**Front caster mount, 2,000 a year**

A floor robot's chassis plate sits high over its front caster. This part joins the two. The datum is the caster's swivel axis, at the top of its mounting plate.

- Caster plate: 60 × 60 mm, with four M5 threads on a 46 mm square.
- Chassis: its underside is 122.5 mm above the datum. It has four 5.5 mm holes, 95 mm either side of the axis, 2 and 21 mm behind it. Screws enter from above, and nothing can hold a loose nut below.
- Loads: 300 N upward from the floor, and up to 290 N rearward at the small leading wheels, 59 mm below the datum, when they meet a sill.
- The caster swivels fully, so nothing may hang below the datum.
- Wet floors.

The sill's push is the hard load, as it acts about 180 mm below the chassis. Legs that lie flat across the direction of travel would bend like leaves. I fold one strip into a hat section whose two webs stand in the direction of travel, each 60 mm deep. At the chassis they see 290 × 181 = 52 N m, or about 14 MPa in the webs.

The floor of the hat takes the caster plate. Its four screws go in from above, before the bracket is fixed to the chassis. The webs spread upward to flanges that reach the chassis holes. Each flange holds two self-clinching M5 nuts, so the screws can be driven from above without a second hand.

S235 sheet of 3.04 mm is laser cut, folded in four bends and powder coated, which needs no dedicated tool. Everything stays above the caster's plate, clear of its swivel.

CAD program (build123d, mm):

```python
"""Caster bracket. z = 0 is the floor, and the front is toward -y; the brief's datum lies at (0, CASTER_Y, CASTER_TOP)."""

import math
from build123d import *

THICK = 3.04
CLEAR = {3: 3.4, 4: 4.5, 5: 5.5, 6: 6.6, 8: 8.4}  # clearance holes
CLINCH = {5: 6.4, 6: 8.7}  # holes for self-clinching nuts
CHASSIS_TOP = 209.5
CHASSIS_Z = CHASSIS_TOP - THICK
CASTER_Y = -214
CASTER_TOP = 84
CASTER_SCREWS, CASTER_BRACKET_SCREWS = (46, 46), [(s * 95, y) for s in (1, -1) for y in (-212, -193)]
UP = (0, 0, 1)
DOWN = (0, 0, -1)
LEFT = (1, 0, 0)
FRONT = (0, -1, 0)
SIDES = (1, -1)
CUT = Mode.SUBTRACT


def peg(start, along, d, length, taper=0.0):
    """A cylinder, or a cone that narrows by taper degrees."""
    plane = Plane(origin=start, z_dir=along)
    if taper:
        return Solid.make_cone(d / 2, d / 2 - length * math.tan(math.radians(taper)), length, plane)
    return Solid.make_cylinder(d / 2, length, plane)


def holes(starts, along, d, depth, taper=0.0):
    add([peg(start, along, d, depth, taper) for start in starts], mode=CUT)


def level(spots, z):
    return [(x, y, z) for x, y, *_ in spots]


def corners(width, length, centre=(0, 0)):
    return [(centre[0] + a * width / 2, centre[1] + b * length / 2) for a in SIDES for b in SIDES]


def folded(points, gauge, plane, start, end):
    """Sheet bent along a middle line in the plane, to an inner radius of one gauge, from start to end across it."""
    with BuildPart() as part:
        with BuildSketch(plane.offset(start)):
            with BuildLine():
                FilletPolyline(*points, radius=1.5 * gauge)
            trace(line_width=gauge)
        extrude(amount=end - start, dir=plane.z_dir)
    return part.part


ACROSS = Plane(origin=(0, 0, 0), x_dir=LEFT, z_dir=FRONT)  # u is x, v is z, the normal is -y

top, floor = CHASSIS_Z - THICK / 2, CASTER_TOP + THICK / 2
with BuildPart() as bracket:
    add(folded([(-106, top), (-78, top), (-42, floor), (42, floor), (78, top), (106, top)], THICK, ACROSS, -CASTER_Y - 30, -CASTER_Y + 30))
    holes(level(CASTER_BRACKET_SCREWS, CHASSIS_Z), DOWN, CLINCH[5], THICK)
    holes(level(corners(*CASTER_SCREWS, (0, CASTER_Y)), CASTER_TOP), UP, CLEAR[5], THICK)

result = bracket.part
```
